Inside the flat sheet of a wet blast cabinet's door, a five-sided frame keeps it straight against a seal that pushes outward with about 150 N in all; this is the frame's member along the sloping upper front edge, 40 a year, exposed to slurry and glass bead. Measured back from the cabinet's front and up from the floor, its outer edge runs from 193 and 1,305 mm to 347 and 1,881 mm, where the frame turns by 15° into an upright member and by 75° into a level one, both of which will take the section chosen here. Rubber on the sheet leaves it a strip 44 mm wide that begins 2 mm outside that edge, and it may stand 31 mm off the sheet before it reaches the plane of the cabinet's wall.

Hollow section 40 x 30 x 2 mm in 304 fills the room available: 40 mm leaves 2 mm on each side for the welds beside the rubber, and 30 mm stops 1 mm short of the wall's plane, so the door takes nothing from the chamber. With its ends welded to its neighbours it is closed, and bead can't collect in it.

The bar is sawn at both ends to half the frame's turn, 7.5° at the bottom and 37.5° at the top, so that equal sections meet without a step. Its outer edge is about 597 mm long and its inner one 561 mm.

It is stiff enough for the seal. The section has about 36,000 mm⁴, and even the full 150 N at mid-length would bend it by 150 x 597³ / (48 x 193,000 x 36,000) = 0.10 mm. Stock section needs only a saw, which suits 40 a year.

CAD program (OpenSCAD, mm):

```openscad
// Door slant bar.

$fn = 96;

LEAN = 15;  // of the upper front
THIN = 2;
BOX_CORNER = 1.6;  // outer radius of hollow sections, in walls
DOOR_TOP = 1966;
DOOR_KNEE = 1316;
DOOR_FRAME_IN = 85;
DOOR_FRAME_W = 40;
DOOR_FRAME_H = 30;

eps = 0.1;

// Each mitre halves the turn to the neighbouring member: the top one, then the front one.
mitres = [(90 - LEAN) / 2, LEAN / 2];
length = (DOOR_TOP - DOOR_KNEE) / cos(LEAN)
    - DOOR_FRAME_IN * (tan(mitres[0]) + tan(mitres[1]));

module rounded_rectangle(w, h, r) {
    offset(r = r) offset(delta = -r) square([w, h], center = true);
}

// A bar along x in plan, with its long side on y = 0; mitres shorten the other side.
// Both sides run over by eps, along the mitres.
module bar_outline(w, length, mitres = [0, 0]) {
    low = -eps;
    high = w + eps;
    polygon([
        [low * tan(mitres[0]) - length / 2, low],
        [length / 2 - low * tan(mitres[1]), low],
        [length / 2 - high * tan(mitres[1]), high],
        [high * tan(mitres[0]) - length / 2, high]
    ]);
}

// Hollow section of that plan, standing on z = 0.
module box_section(w, h, wall, length, mitres = [0, 0]) {
    intersection() {
        rotate([90, 0, 90])
            linear_extrude(length + 2, center = true)
                translate([w / 2, h / 2])
                    difference() {
                        rounded_rectangle(w, h, BOX_CORNER * wall);
                        rounded_rectangle(w - 2 * wall, h - 2 * wall, (BOX_CORNER - 1) * wall);
                    }
        translate([0, 0, -eps])
            linear_extrude(h + 2 * eps)
                bar_outline(w, length, mitres);
    }
}

box_section(DOOR_FRAME_W, DOOR_FRAME_H, THIN, length, mitres);
```
